- Left foot of a floor easel. Datum: the easel frame's front face; the skid's underside and inner face.
- Two cross rails, 22 mm thick, butt the inner face, tops flush with the skid's top. Centres 40 and 290 mm behind datum; tenons 66 x 12 and 26 x 12, 10 long, centred 13 below the top.
- Their M6 x 80 bolts (flat heads, 17 mm) enter from outside. Each must pass a nut axis 20 mm inside the rail's shoulder by 8.
- A brace pivots on an M6 bolt 360 behind datum, 20 up. It reaches 49.4 past the inner face; its lock nut (10 across flats, 7 high) and 1.6 washer must not protrude.
- A 4 mm hex socket above, 24 behind datum and 16 from the inner face, is reached from below.
- 20 mm pads must stand 120 before and 530 behind datum.
- Load: 180 N on one pad. Heated rooms. 300 a year.

The rail bolts settle the width: 80 - 8 - 20 = 52 mm. The pads settle the length. With each pad centre 15 mm in from an end, the skid runs from 135 before to 545 behind the datum, 680 in all.

I saw it from mahogany, 40 mm high, and rout the rest. With 180 N on the front pad, the bending at the front rail's bolt is 180 x 160 = 29 N m, about 3 N/mm² even with the mortise taken off the full height. Hardware sets the section, not strength.

The mortises are 11 deep and 12.4 wide with round ends, 12.4 longer than the tenons, so square tenons go in without chiselling. The pivot's nut sits in a well 20 across and 16 deep, which takes a socket and leaves the bolt's tip 2.6 below the face. A 6 mm hole lets the hex key up.

The noses have a 20 mm radius in plan, and the top and bottom edges 4 mm, which still leaves the bolt heads on flat wood.

The model, in FreeCAD:

```python
"""Left skid. x = 0 at mid-width, the inner face at x = 26; y = 0 at the frame's front face, rearward positive; z = 0 at the underside."""

import FreeCAD as App
import Part
from FreeCAD import Vector

LEFT = -1
FIT = 0.4  # play in tenons and housings, before varnish
M6_CLEAR = 6.6
TENON_T = 12
TENON_SHOULDER = 7
MORTISE_DEPTH = 11
SKID_W, SKID_H, SKID_FRONT, SKID_REAR, SKID_NOSE_R, SKID_EASE = 52, 40, -135, 545, 20, 4
RAIL_T, REAR_RAIL_W, REAR_RAIL_Y = 22, 40, 290
FRONT_RAIL_W = 80  # reaches behind the frame to carry the hinges
BASE_TENON_Z = -SKID_EASE / 2  # off the rail's middle, so that both shoulders bear alike on the skid's flat
KEY_HOLE_D = 6  # lets a hex key up through the skid to the upright's bolt
BASE_BOLT_Z = SKID_H - RAIL_T / 2 + BASE_TENON_Z
BASE_RAILS = [(FRONT_RAIL_W / 2, FRONT_RAIL_W), (REAR_RAIL_Y, REAR_RAIL_W)]
FRAME_D = 48
UPRIGHT_W = 32
PIVOT_Y = 360
PIVOT_HOLE = 6.2
NUT_WELL_D, NUT_WELL_DEPTH = 20, 16  # takes the lock nut and a socket


def mortise_size(rail_w):
    """A routed mortise: its round ends lie beyond the tenon's edges."""
    return rail_w - 2 * TENON_SHOULDER + TENON_T + FIT, TENON_T + FIT


def is_upright(edge):
    return abs(edge.Vertexes[0].Z - edge.Vertexes[-1].Z) > SKID_H / 2


def slot_face(x, y, z, length, width):
    """A round-ended slot, long in y, in the plane at x."""
    r = width / 2
    y0, y1 = y - length / 2 + r, y + length / 2 - r
    a, b = Vector(x, y0, z - r), Vector(x, y1, z - r)
    c, d = Vector(x, y1, z + r), Vector(x, y0, z + r)
    outline = [
        Part.LineSegment(a, b),
        Part.Arc(b, Vector(x, y1 + r, z), c),
        Part.LineSegment(c, d),
        Part.Arc(d, Vector(x, y0 - r, z), a),
    ]
    return Part.Face(Part.Wire([curve.toShape() for curve in outline]))


side = LEFT

skid = Part.makeBox(SKID_W, SKID_REAR - SKID_FRONT, SKID_H, Vector(-SKID_W / 2, SKID_FRONT, 0))
skid = skid.makeFillet(SKID_NOSE_R, [e for e in skid.Edges if is_upright(e)])
skid = skid.makeFillet(SKID_EASE, [e for e in skid.Edges if not is_upright(e)])

inner_x = -side * SKID_W / 2
for y, width in BASE_RAILS:
    mortise = slot_face(inner_x, y, BASE_BOLT_Z, *mortise_size(width)).extrude(Vector(side * MORTISE_DEPTH, 0, 0))
    skid = skid.cut(mortise)

outer_x = side * SKID_W / 2
inward = Vector(-side, 0, 0)
bolts = [Part.makeCylinder(M6_CLEAR / 2, SKID_W, Vector(outer_x, y, BASE_BOLT_Z), inward) for y, _ in BASE_RAILS]
nut_well = Part.makeCylinder(NUT_WELL_D / 2, NUT_WELL_DEPTH, Vector(outer_x, PIVOT_Y, SKID_H / 2), inward)
pivot = Part.makeCylinder(PIVOT_HOLE / 2, SKID_W, Vector(outer_x, PIVOT_Y, SKID_H / 2), inward)
key = Part.makeCylinder(KEY_HOLE_D / 2, SKID_H, Vector(side * (UPRIGHT_W - SKID_W) / 2, FRAME_D / 2, 0))

for hole in bolts + [nut_well, pivot, key]:
    skid = skid.cut(hole)

result = skid
Part.show(result)
```
